Each pole of a 250 A switch deck has two fixed terminals, mirrored about y = 0. Each joins the customer's cable to a sliding contact. Datum: pole axis x = 0, deck centre y = 0, mid-thickness z = 0.

- Outside: M10 bolt at (0, 65) for a DIN 46234 lug or a 32 x 5 bar.
- The deck has a 4.2 mm screw at (0, 42). From y = 25.5 to 53 its seat holds both edges of the terminal against the bolt's torque.
- Inside: two packs of blades, one on each face, reach out to y = 22. They rest 3 mm apart and can each lift 1 mm. Each presses on this terminal with about 27 N.
- The packs slide along x, from -23.5...-14.5 (open) to -3.5...5.5 (closed). Open gap at least 8 mm.
- Keep clear of the carrier (y below 9.3), the arc-splitter cage (x -20.5...-6.5, y 15...31) and the chamber wall, which slants from (9, 12) to (17, 21) and goes on at x = 17.
- At most 3.5 A/mm² between contact and bolt.
- 144,000 a year.

Copper strip 4 mm thick lifts each pack 0.5 mm off its rest, half of what it allows. The piece is blanked flat and silvered.

The inner tongue starts at y = 17, so the blades overlap it by 5 mm. Its left edge at x = -5.5 leaves a 9 mm gap and stands 1 mm clear of the splitter cage. Further out the root shifts 2 mm to the right, to x = -3.5...14.5. There the section is 18 x 4 = 72 mm², or 3.5 A/mm². Another narrow section runs aslant through the screw's 4.6 mm hole, from the inner corner at (-3.5, 35.2) to the right edge. With a radius of 2 mm, like the other corners, it would have only (6.1 + 10.2) x 4 = 65 mm², or 3.8 A/mm², and miss the limit of 3.5 by a tenth. So that corner's radius is 6.5 mm, which gives (7.8 + 10.2) x 4 = 72 mm², or 3.5 A/mm², and stays 2.3 mm clear of the splitter cage. The deck's designer is asked to round the seat's corner to 6.4 mm, which leaves 0.1 mm of play.

The blades arrive from the left, so that edge has a ramp on both faces, 2.5 mm long and 1 mm deep. It leaves a 2 mm edge to enter the 3 mm space. The ramps are milled after blanking.

The outer end is 25 mm wide with clipped corners. Its 11 mm hole for the M10 bolt lies 15 mm from the end.

The part in build123d (millimetres):

```python
"""Terminal. The outer end takes the bar or lug; the inner tongue is the fixed contact."""

from build123d import *

CUT = Mode.SUBTRACT
SIDES = (1, -1)
CLEAR = {2.2: 2.6, 2.9: 3.3, 3: 3.4, 3.5: 4, 4: 4.5, 4.2: 4.6, 6: 6.6}
TERMINAL_W, TERMINAL_END, TERMINAL_HOLE, TERMINAL_HOLE_Y, TERMINAL_CLIP = 25, 80, 11, 65, 6  # for an M10 bolt and a DIN 46234 lug
COPPER_T = 4
CLAMP_Y = 42
TONGUE_LEFT, TONGUE_TIP_W, TONGUE_TIP, TONGUE_KNEE, TONGUE_ROOT, TONGUE_SET = -5.5, 16, 17, 21, 35.2, 2
TONGUE_R = 6.5  # in the root's inner corner, for the section through the screw's hole
LEAD_IN, LEAD_IN_DROP, LEAD_IN_END = 2.5, 1, 23


def circles(z, diameter, *centres):
    with BuildSketch(Plane.XY.offset(z), mode=Mode.PRIVATE) as sketch:
        with Locations(*(centres or [(0, 0)])):
            Circle(diameter / 2)
    return sketch.sketch


def outline(z, corners, r=0, plane=Plane.XY):
    with BuildSketch(plane.offset(z), mode=Mode.PRIVATE) as sketch:
        Polygon(*corners, align=None)
        if r:
            fillet(sketch.vertices(), r)
    return sketch.sketch


def terminal_outline():
    """The tongue's root is set to the right, which leaves room for its seat beside the splitter cage."""
    edge, shoulder, root, knee = TERMINAL_W / 2, TERMINAL_END - TERMINAL_CLIP, TONGUE_LEFT + TONGUE_SET, LEAD_IN_END + 1
    right = [(TONGUE_LEFT + TONGUE_TIP_W, TONGUE_TIP), (edge + TONGUE_SET, TONGUE_KNEE), (edge + TONGUE_SET, TONGUE_ROOT),
             (edge, TONGUE_ROOT + 2 * TONGUE_SET), (edge, shoulder), (edge - TERMINAL_CLIP, TERMINAL_END)]
    left = [(TERMINAL_CLIP - edge, TERMINAL_END), (-edge, shoulder), (-edge, TONGUE_ROOT), (root, TONGUE_ROOT), (root, knee + TONGUE_SET),
            (TONGUE_LEFT, knee), (TONGUE_LEFT, TONGUE_TIP)]
    inner = (root, TONGUE_ROOT)
    with BuildSketch(Plane.XY, mode=Mode.PRIVATE) as sketch:
        Polygon(*right, *left, align=None)
        fillet(sketch.vertices().sort_by_distance(inner)[1:], 2)
        fillet(sketch.vertices().sort_by_distance(inner)[0], TONGUE_R)
    return sketch.sketch


with BuildPart() as terminal:
    extrude(terminal_outline(), COPPER_T / 2, both=True)
    extrude(circles(0, TERMINAL_HOLE, (0, TERMINAL_HOLE_Y)), COPPER_T, both=True, mode=CUT)
    extrude(circles(0, CLEAR[4.2], (0, CLAMP_Y)), COPPER_T, both=True, mode=CUT)
    for s in SIDES:
        face = s * COPPER_T / 2
        ramp = [(TONGUE_LEFT, face), (TONGUE_LEFT + LEAD_IN, face), (TONGUE_LEFT, face - s * LEAD_IN_DROP)]
        extrude(outline(0, ramp, plane=Plane.XZ), LEAD_IN_END, dir=(0, 1, 0), mode=CUT)

result = terminal.part
```
